- Holds the rear of a drone's lift-off canopy together and locates it on the belly pod.
- Datum: wing root leading edge; s aft, h up, in mm; the canopy's seam lies in the centre plane.
- Canopy: two 0.8 mm plastic halves. Crown outside at (s, h): (2, 66), (41, 78), (91, 87), (141, 85), (183, 73), (211, 52), (230, 24), (239, 3), and on down the canopy's end: (243, -12), (244, -25).
- Pod: rear wall's outer face at s = 215, rim at h = -3. A 2 mm plate just inside the wall has a notch 12 wide at its mouth, 0.4 below the rim, 6 wide at its floor and 8 deep.
- Hold-down: an elastic loop of 3 mm cord from a stud at s = 219, h = -47 must hook on at h = -19. It pulls about 22 N.
- Removed by hand at each battery change.
- 100 a year.

Four jobs meet at the canopy's tail: lapping the seam, resting on the rim, locating and hooking. One powder-printed PA12 piece does all four and follows the curved shell without a mould.

- A strip 12 mm wide and 1.1 mm thick runs forward under the crown and gives both halves a bond face across the seam.
- A 3 mm web on the centre plane ties the strip to a foot, 2 mm thick and up to 28 mm wide, that rests on the pod's rim.
- A key goes 7.5 mm down into the notch. It narrows from 11.8 mm to about 6 mm, so it finds its way in and ends with about 0.25 mm of play each side.
- The loop hooks over a 5 mm peg pointing forward from the web. Its 8 mm head keeps the cord on and clears the pod's wall by about 1 mm.

The model, in CadQuery:

```python
"""Tail former, in the brief's s (here X) and h (here Z).
The canopy's rows and crown are in the whole drone's x, z: x aft, z up from the floor. WING carries s, h into x, z."""

import math
import cadquery as cq

SEAM = 0.09
WING_ANGLE = 6.5
WING = cq.Location((0, 0, 144), (0, 1, 0), WING_ANGLE)
POD_HALF = [(-162, 60, 30), (-80, 63, 600), (20, 55, 500), (65, 50.5, 300), (160, 49, 200), (215, 38, 32)]  # corners and their radii
POD_RIM = -3
STUDS = (-159.7, 212.7)
LOOP_OUT = 6
LOOP_HOOK_H = -19
WAIST = 5
KEY = (12, 6, 8)
KEY_PLAY = 0.2
CANOPY_WALL, CANOPY_DRAFT, FORMER_GLUE = 0.8, 0.03, 0.195
CROWN_HALF, CROWN_T, CROWN_ENDS = 6, 1.1, (-214, 10, 238)  # the strip that laps the canopy's seam from inside: half width, thickness, and ends in x, of which the last two are this part's
CANOPY_ROWS = [  # x, half width, bottom, top, widest line, fullness
    (-224, 7, 131, 140, 135, 3), (-222, 20, 123, 149, 135, 3), (-216, 35, 114, 159, 134, 3.1), (-200, 58, 103, 175, 132, 3.3),
    (-170, 73, 94, 188, 130, 3.4), (-120, 77, 85, 196, 128, 3.5), (-60, 73, 78, 200, 126, 3.5), (0, 64, 71, 208, 124, 3.3),
    (50, 56, 66, 217, 122, 3), (100, 49, 62, 220, 118, 2.9), (150, 48, 58, 213, 114, 2.8), (190, 49, 55, 196, 110, 2.7),
    (216, 44, 55, 172, 106, 2.7), (231, 31, 62, 142, 102, 2.6), (238, 17, 77, 120, 99, 2.6), (240, 6, 91, 105, 98, 2.6)]


def canopy_rows(count=40):
    """Rows at even steps along curves that pass through CANOPY_ROWS and never overshoot them."""
    rows = CANOPY_ROWS
    steps = [math.hypot(b[0] - a[0], 1.5 * max(abs(v - u) for u, v in zip(a[1:4], b[1:4]))) for a, b in zip(rows, rows[1:])]
    rates = [[(v - u) / h for u, v in zip(a, b)] for a, b, h in zip(rows, rows[1:], steps)]
    slopes = [rates[0], *([2 * p * q / (p + q) if p * q > 0 else 0 for p, q in zip(a, b)] for a, b in zip(rates, rates[1:])), rates[-1]]
    out = []
    for i in range(count):
        s, k = i * sum(steps) / (count - 1), 0
        while k < len(steps) - 1 and s > steps[k]:
            s, k = s - steps[k], k + 1
        t, h = s / steps[k], steps[k]
        out.append([(1 + 2 * t) * (1 - t) ** 2 * a + t * (1 - t) ** 2 * h * p + t * t * (3 - 2 * t) * b + t * t * (t - 1) * h * q for a, b, p, q in zip(rows[k], rows[k + 1], slopes[k], slopes[k + 1])])
    return out


def canopy_body(wall, past):
    """The right half of the canopy, set in by wall and carried on past the centre plane."""
    rows, wires = canopy_rows(), []
    for k, (x, half, low, top, mid, full) in enumerate(rows):
        a, b = rows[max(k - 1, 0)], rows[min(k + 1, len(rows) - 1)]
        grow = [way * (b[i] - a[i]) / (b[0] - a[0]) for i, way in ((1, 1), (2, -1), (3, 1))]
        shift = wall * math.sin(math.atan(sum(grow) / 3))
        less = [wall * math.hypot(1, g) - shift * g for g in grow]
        half, low, top, points = half - less[0], low + less[1], top - less[2], []
        for j in range(17):
            out, up = math.sin(j * math.pi / 16), math.cos(j * math.pi / 16)
            size = (abs(out) ** full + abs(up) ** full) ** (-1 / full)
            y = max(half * out * size, SEAM)
            points.append(cq.Vector(x + shift, y, mid + up * size * ((top - mid if up > 0 else mid - low) - CANOPY_DRAFT * y)))
        pace = half * math.pi / 16
        curve = cq.Edge.makeSpline(
            points,
            tangents=[cq.Vector(0, way * pace, -CANOPY_DRAFT * pace) for way in (1, -1)],
            parameters=list(range(17)),
            scale=False,
        )
        back = [points[-1], points[-1] + cq.Vector(0, -past, -0.1 * past), points[0] + cq.Vector(0, -past, 0.1 * past), points[0]]
        wires.append(cq.Wire.assembleEdges([curve, *(cq.Edge.makeLine(p, q) for p, q in zip(back, back[1:]))]))
    return cq.Solid.makeLoft(wires)


def crown_face(x0, x1):
    """A band along the canopy's crown in x, z, from outside it to CROWN_T under the bond line."""
    tops = [cq.Vector(x, top, 0) for x, _, _, top, _, _ in canopy_rows()]
    crown = cq.Edge.makeSpline(tops, parameters=list(range(len(tops))))
    spots = [(crown.positionAt(k / 100), crown.tangentAt(k / 100).cross(cq.Vector(0, 0, 1))) for k in range(101)]
    outer, inner = [
        [(p.x + inward.x * inset, p.y + inward.y * inset) for p, inward in spots if x0 < p.x < x1]
        for inset in (-2, CANOPY_WALL + FORMER_GLUE + CROWN_T)
    ]
    steps = list(range(len(outer)))
    return (
        cq.Workplane("XZ")
        .spline(outer, parameters=steps)
        .lineTo(*inner[-1])
        .spline(inner[-2::-1], parameters=steps, includeCurrent=True)
        .close()
    )


rim, loop = POD_HALF[-1][0], STUDS[1] + LOOP_OUT

crown = crown_face(*CROWN_ENDS[1:]).extrude(-CROWN_HALF).val().moved(WING.inverse)
half = (
    cq.Workplane("XZ")
    .polyline([
        (rim - 5, POD_RIM), (loop + 4, POD_RIM), (loop + 4, LOOP_HOOK_H - 5), (rim + 80, LOOP_HOOK_H - 5),
        (rim + 80, POD_RIM + 55), (rim + 10, POD_RIM + 3), (rim - 5, POD_RIM + 3),
    ])
    .close()
    .extrude(-1.5)
    .union(cq.Workplane("XY", origin=(rim + 37, 7, POD_RIM)).box(84, 14, 2, centered=(True, True, False)))
    .union(cq.Workplane(obj=crown))
    .intersect(cq.Workplane(obj=canopy_body(CANOPY_WALL + FORMER_GLUE, 1).moved(WING.inverse)))
)

key = cq.Solid.makeLoft(
    [
        cq.Workplane("XY", origin=(rim - (outer + 4.6) / 2, 0, POD_RIM - down))
        .rect(4.6 - outer, KEY[0] - (KEY[0] - KEY[1]) * down / KEY[2] - KEY_PLAY)
        .val()
        for down, outer in ((0, 1.4), (5, 1.7), (KEY[2] - 0.5, 3.2))
    ],
    True,
)
hook = cq.Workplane("YZ", origin=(loop - 1.7, 0, LOOP_HOOK_H))
former = (
    half.mirror("XZ", union=True)
    .union(cq.Workplane(obj=key))
    .union(hook.circle(WAIST / 2).extrude(7))
    .union(cq.Workplane("YZ", origin=(loop - 1.7, 0, LOOP_HOOK_H)).circle(4).extrude(-1.5))
)

result = former
```
